On the front of a dispenser's vertical slide sits the plate that users bolt their tools to. Datum: x from the centre line, z up from the two M5 threads in the carrier plate behind, which are at x = ±47.5.

The carrier is 107 mm wide and reaches up to z = 14. Its own screw heads, at z = −40.5 and −29, must stay uncovered. A barrel support bolts to our front face with M5 threads at x = ±24, z = −10 and 4.

Holders in use need M6 threads at x = ±30, z = 84 to 154.5 at 23.5 pitch; M5 bolts from the front at x = ±47.5, z = 28.5 to 170.5 at 35.5 pitch; and M4 threads at x = −47.5 and −37.5, z = 146.

Worst load: 93 N, 53 mm ahead of the front face. Hands and solvent touch it. 300 a year.

The plate is milled from 10 mm aluminium, 107 mm wide like its carrier and 201 mm high, from z = −21 to 180. The lower end leaves the carrier's screws free, and the upper one holds the last row of holes. It is tumbled to take off the edges, then anodised gold.

The barrel support's screws lie where the carrier covers the rear face. They go in from behind, with heads sunk 5.4 mm, so plate and support go on as one unit. The other M5 heads are sunk as deep from the front.

The two carrier screws take the tilt. 93 N at 63 mm from the rear face is 5.9 N m, and the plate pivots on its lower edge, 21 mm below them. That pulls each screw with about 140 N, little for an M5. The lower corners are cut off by 20 × 15 mm.

The part in FreeCAD (millimetres):

```python
"""Tool plate. Its origin is the middle of the front face's lower edge, 21 mm below the carrier's M5 threads, from which the brief counts z; y points to the rear."""

import FreeCAD as App
import Part
from FreeCAD import Vector

FRONT = Vector(0, -1, 0)
BACK = Vector(0, 1, 0)
SIDES = (-1, 1)
CLEAR = {3: 3.4, 4: 4.5, 5: 5.5, 6: 6.6, 8: 9, 10: 11}
SINK = {3: 6.2, 4: 7.6, 5: 9.4, 6: 11}  # counterbores
TOOL_W = 107
TOOL_T = 10
TOOL_ZS = (438, 639)
TOOL_CORNER = 20
TOOL_HOLES = 95
TOOL_SCREW_Z = 459
SUPPORT_Z = 436


def facing(way, points):
    return [(Vector(*p), way) for p in points]


TOOL_SCREWS = facing(FRONT, [(s * TOOL_HOLES / 2, 5.4, TOOL_SCREW_Z - TOOL_ZS[0]) for s in SIDES])
SUPPORT_SCREWS = facing(BACK, [(s * 24, TOOL_T - 5.4, SUPPORT_Z - TOOL_ZS[0] + z) for s in SIDES for z in (13, 27)])


def drill(places, d, depth, above=0):
    return [Part.makeCylinder(d / 2, depth + above, p + way * above, way * -1) for p, way in places]


def counterbore(places, d, under, over):
    return drill(places, CLEAR[d], under) + drill(places, SINK[d], 0, over)


height = TOOL_ZS[1] - TOOL_ZS[0]
outline = Part.makePolygon([
    Vector(-TOOL_W / 2 + TOOL_CORNER, 0, 0),  # cut-off lower corners
    Vector(TOOL_W / 2 - TOOL_CORNER, 0, 0),
    Vector(TOOL_W / 2, 0, TOOL_CORNER - 5),
    Vector(TOOL_W / 2, 0, height),
    Vector(-TOOL_W / 2, 0, height),
    Vector(-TOOL_W / 2, 0, TOOL_CORNER - 5),
    Vector(-TOOL_W / 2 + TOOL_CORNER, 0, 0),
])
plate = Part.Face(outline).extrude(BACK * TOOL_T)

edge_rows = facing(FRONT, [(s * TOOL_HOLES / 2, 5.4, height - 9.5 - k * 35.5) for s in SIDES for k in range(5)])
holes = counterbore(edge_rows + TOOL_SCREWS + SUPPORT_SCREWS, 5, TOOL_T, TOOL_T)
holes += drill(facing(FRONT, [(s * 30, 0, height - 25.5 - k * 23.5) for s in SIDES for k in range(4)]), 6, TOOL_T)  # tapped for other holders
holes += drill(facing(FRONT, [(x - TOOL_HOLES / 2, 0, height - 34) for x in (0, 10)]), 4, TOOL_T)

result = plate.cut(holes)
Part.show(result)
```
